The liquid tank of a fogging robot needs something to stand on. Datum: the fog pipe's axis and the top of the frame's two side lips.

The lips run fore and aft, from 145 to 164 mm either side of the axis and 300 long, with M4 nuts 152.5 out and 120 fore and aft. Nothing supports the space between them. The fog pipe, 75 mm thick, passes up the middle. The tank's floor has 4 mm hollows over the nuts and four locating bosses, 48 across and 6 deep, at 95 sideways and 50 fore and aft, two with hose fittings underneath.

Tank and liquid weigh about 180 N; count on 3 g over door sills. The housing slides down outside, its walls 172 from the axis at the sides and 171 front and rear, with 5 mm leads on the inside at front and rear. An air duct 84 wide runs to the rear wall, its top 17 below the lips' top; its flange starts 162 behind the axis and rises to 4 below the lips' top. Dilute disinfectant may drip on it. 200 a year.

What decides this part is sag over the 290 mm between the lips. A flat 2 mm aluminium sheet, cut through by the fog pipe's hole, would sink about 5 mm under a full tank. With a lip bent down 15 mm at front and rear, those two edges sink under 0.2 mm. The sheet between them, now borne on all four sides, still sinks about 1.5 mm around the fog pipe's hole, which the tank's plastic floor can follow. At 3 g the bending moment is 540 N x 290 / 8 = 19.6 N m, which puts about 57 MPa in the lips' lower edges. The sheet's own bending puts about 80 MPa at the rim of the fog pipe's hole; 5052-H32 yields near 190.

It is laser-cut and bent twice, with no tool of its own. The sheet is 328 wide, flush with the frame, and the lips bring it to 318 fore and aft, which leaves room for the leads. The rear lip ends 2 mm above the air duct and 3 in front of its flange, so 15 is about as deep as it can be.

An 80 mm hole clears the fog pipe by 2.5 all round. Four 50 mm holes take the bosses with 1 mm of play and let the hose fittings through. Four 4.5 mm holes are for the screws. The 5052 is left bare; drips may spot it.

CAD program (build123d, mm):

```python
"""Tank shelf."""

from functools import cache
from build123d import *

CLEAR = {3: 3.4, 3.5: 4, 4: 4.5, 5: 5.5, 6: 6.6, 10: 10.5}


def both(*points):
    """Each point and its twin across the middle plane."""
    return [(s * p[0], *p[1:]) for p in points for s in (1, -1)]


def corners(x, y):
    return both((x, -y), (x, y))


ARM_T = 4
ARM_PLAY = 1
BOX_X = 175
BOX_WALL = 3
SIDE_WASHER = (6.4, 17, 3)
ARM_X = BOX_X - BOX_WALL - ARM_PLAY - ARM_T
BODY_T = 2
BODY_X = ARM_X - SIDE_WASHER[2]
BODY_Y = 150
TANK_SHELF_X, TANK_SHELF_LIP, TANK_SHELF_LIP_W, TANK_SHELF_SCREWS = BODY_X, 15, 280, corners(152.5, 120)
CHIMNEY_D = 80
SUMP = (95, -50)
BOSS_D = 48
TANK_BOSSES = corners(SUMP[0], -SUMP[1])


def bent(path, t, r):
    """The section of a sheet t thick along its middle line, with inside radius r."""
    with BuildSketch() as section:
        with BuildLine():
            FilletPolyline(*path, radius=r + t / 2)
        trace(line_width=t)
    return section.sketch


def holes(points, d):
    """Through holes along z in the part that is being built."""
    with Locations(*points):
        Cylinder(d / 2, 3000, mode=Mode.SUBTRACT)


CORNER_R = 5
SHELF_LIP_Y = BODY_Y + 8
TANK_SHELF_PATH = [(-SHELF_LIP_Y, -TANK_SHELF_LIP), (-SHELF_LIP_Y, BODY_T / 2), (SHELF_LIP_Y, BODY_T / 2), (SHELF_LIP_Y, -TANK_SHELF_LIP)]
TANK_SHELF_HOLES = [([(0, 0)], CHIMNEY_D), (TANK_BOSSES, BOSS_D + 2), (TANK_SHELF_SCREWS, CLEAR[4])]


@cache
def make_tank_shelf():
    with BuildPart() as shelf:
        with BuildSketch(Plane.YZ):
            add(bent(TANK_SHELF_PATH, BODY_T, BODY_T))
        extrude(amount=TANK_SHELF_LIP_W / 2, both=True)
        with BuildSketch():
            RectangleRounded(2 * TANK_SHELF_X, 2 * BODY_Y, CORNER_R)
        extrude(amount=BODY_T)
        for points, d in TANK_SHELF_HOLES:
            holes(points, d)
    return shelf.part


result = make_tank_shelf()
```
